Argon for a wafer heater spreads round the rim of an aluminium platen, and this part closes that gas space against the vacuum chamber. Measured from the platen's ledge as z = 0, the ledge runs from radius 80 to 89.5, a neck of radius 82.95, undercut to 80 below z = 5, rises to z = 23, and the platen's back is at z = 24.5. Eight channels open at z = 2.5 on the neck's foot and 24 nozzles start from the ledge at radius 82; all must stay open. The gas is only a few hundred pascals above the chamber, but the joint has to be leak-tight, without crevices, at 480 °C and in fluorine plasma. The chamber leaves 200 mm across, and 200 parts are needed a year.

The joint must be tight and free of crevices, so the ring touches the platen only on lands short enough to weld right through. One is 3 mm wide on the ledge, from radius 86.5 to 89.5. The other lies on the neck from z = 20 to 23.

Between them the bore is relieved, by 1 mm at the top and 3.5 mm at the ledge, so gas can pass all round and the nozzles stay clear. The outside tapers from 180 to 173 mm and leaves a wall of about 3 mm. I turn it from hollow 6061 bar, which saves boring out a solid disc and matches the platen in welding and growth. It is 25 mm high and anodised.

CAD program (build123d, mm):

```python
"""Outer ring."""

from build123d import *

PLATEN_R = 90
PLATEN_H = 52
SEAM_Z, NECK_R, NECK_CHAMFER, EDGE = 27.5, 83, 1.5, 0.5
RING_TOP_R, RING_H, RING_ROUND = 86.5, 25, 1
RING_LAND, RING_RELIEF = 3, 1  # the ring bears on two lands that are welded right through, so no crevice stays
RELIEF_H = PLATEN_H - NECK_CHAMFER - RING_LAND - SEAM_Z


def ring_section():
    with BuildSketch() as section:
        Polygon((PLATEN_R - EDGE - RING_LAND, 0), (PLATEN_R - EDGE, 0), (PLATEN_R, EDGE), (RING_TOP_R, RING_H), (NECK_R, RING_H),
                (NECK_R, RELIEF_H), (NECK_R + RING_RELIEF, RELIEF_H), align=None)
        fillet(section.vertices().sort_by_distance((RING_TOP_R, RING_H))[0], RING_ROUND)
    return section.sketch


with BuildPart() as ring:
    revolve(Plane.XZ * ring_section())

result = ring.part
```
